Two plastic side plates of a small geared mechanism need a tie between them, in the middle of the gear train.

- The plates' inner faces must stay 22 mm apart.
- An M3 screw comes through a 3.4 mm hole in each plate, both on the same axis. One reaches 6 mm past the inner face, the other 7.1 mm.
- A gear 11.15 mm in diameter turns beside it, with its axis 8.8 mm from the screws' axis. It must never touch.
- The load is the clamping of the two screws, plus light side forces from handling.
- The mechanism is worn on the arm, so mass counts.
- One per product, 20 a year.

The gear decides the diameter. From its tips to the screw axis there is 8.8 - 5.6 = 3.2 mm, so a 6 mm round bar clears it by about a quarter of a millimetre when it sits central. But an M3 screw can shift 0.2 mm to either side in its 3.4 mm hole, and that would use up nearly all of the gap. So the screws are tightened with a 0.2 mm feeler between bar and gear, and the gear is then turned through its whole travel to see that it runs free. An M3 thread then still has 1.5 mm of wall.

I turn it from 6061 aluminium, which is light and takes the clamping of an M3 screw easily. The ends are faced to 22 mm, because this length sets the gap between the plates. The tapping hole runs right through, and each end is threaded 8 mm deep, so neither screw bottoms before it clamps. The end edges are broken by 0.3 mm.

CAD program (CadQuery, mm):

```python
"""Spacer."""

import cadquery as cq

LEAD = 0.3  # broken end edges
CORE = 2.5  # tap drill
INNER = 11
SPACER_D = 6
TAP_DEPTH = 8

spacer = (
    cq.Workplane("XY")
    .circle(SPACER_D / 2)
    .extrude(INNER, both=True)
    .faces("|Z")
    .edges()
    .chamfer(LEAD)
)

# M3 from both plates.
spacer = (
    spacer.faces(">Z")
    .workplane()
    .hole(CORE)
    .faces(">Z")
    .workplane()
    .hole(3, TAP_DEPTH)
    .faces("<Z")
    .workplane()
    .hole(3, TAP_DEPTH)
)

result = spacer
```
